Two of these run fore and aft under a 14.5 kg amphibious crawler and join its hull to the arms that hold the drive drums. That makes 200 a year. Measure y from the middle.

The hull stands on each with four feet, 17 mm wide, with M5 threads facing down at y = -103, -25, 53 and 90. The outermost feet end at y = ±113. The hull's belly leaves 17 mm of width beside them. The arms wrap the ends from below and outside, from y = ±233 to an end wall at ±281. They have M4 threads below at ±246 and ±267, and M3 threads at the side at ±240 and ±261. A handle's clamp needs an M4 thread on top at -210, and a later sonar needs two more at 167 and 210.

Worst load: 285 N up at y = ±380, 77 mm outboard. It lives in sewage.

The load bends the rail most where it leaves the last foot: 285 N x 267 mm = 76 N m. A solid 15 mm square bar has a section modulus of 562 mm³, so it sees 135 MPa there, and 6061-T6 yields at about 240. No hole is placed at that edge. The first one beyond it, the M4 thread at 167, leaves 412 mm³ and sees 147 MPa. Twisting adds 31 MPa in shear.

A square tube with 2 mm walls would be lighter, but it would give the M4 screws fewer than three threads. Solid bar takes threads anywhere, and needs only sawing, then drilling, counterboring and tapping in a jig. Then it is anodised.

The bar is 561 mm long, 0.5 mm short of each arm's end wall. The arms' M4 heads are sunk 4.2 mm into the top.

The model, in CadQuery:

```python
"""Rail. Solid bar, with no hole where it leaves the hull's pillars: it bends at 135 N m there. The spare threads take a sonar."""

import cadquery as cq

CLEAR = {2: 2.4, 2.5: 2.9, 3: 3.4, 4: 4.5, 5: 5.5}
CAP_HEAD = {2: (3.8, 1.5), 2.5: (4.5, 2), 3: (5.5, 2.5), 4: (7, 3), 5: (8.5, 4)}  # ISO 4762: across, key
RAIL = 15
RAIL_END = 281
RAIL_TOP_SCREWS, RAIL_SIDE_SCREWS, RAIL_SPARE, RAIL_SINK = (246, 267), (240, 261), 167, 4.2
CLAMP_Y = -210
PILLARS = (-103, -25, 53, 90)

tops, sides = ([s * y for s in (-1, 1) for y in ys] for ys in (RAIL_TOP_SCREWS, RAIL_SIDE_SCREWS))
rail = (
    cq.Workplane("XY")
    .box(RAIL, 2 * RAIL_END - 1, RAIL)
    .faces(">Z")
    .workplane(origin=(0, 0, 0))
    .pushPoints([(0, y) for y in tops])
    .cboreHole(CLEAR[4], CAP_HEAD[4][0] + 0.5, RAIL_SINK)
    .pushPoints([(0, y) for y in (CLAMP_Y, RAIL_SPARE, -CLAMP_Y)])
    .hole(4)
    .pushPoints([(0, y) for y in PILLARS])
    .hole(CLEAR[5])
    .faces(">X")
    .workplane(origin=(0, 0, 0))
    .pushPoints([(y, 0) for y in sides])
    .hole(CLEAR[3])
)

result = rail
```
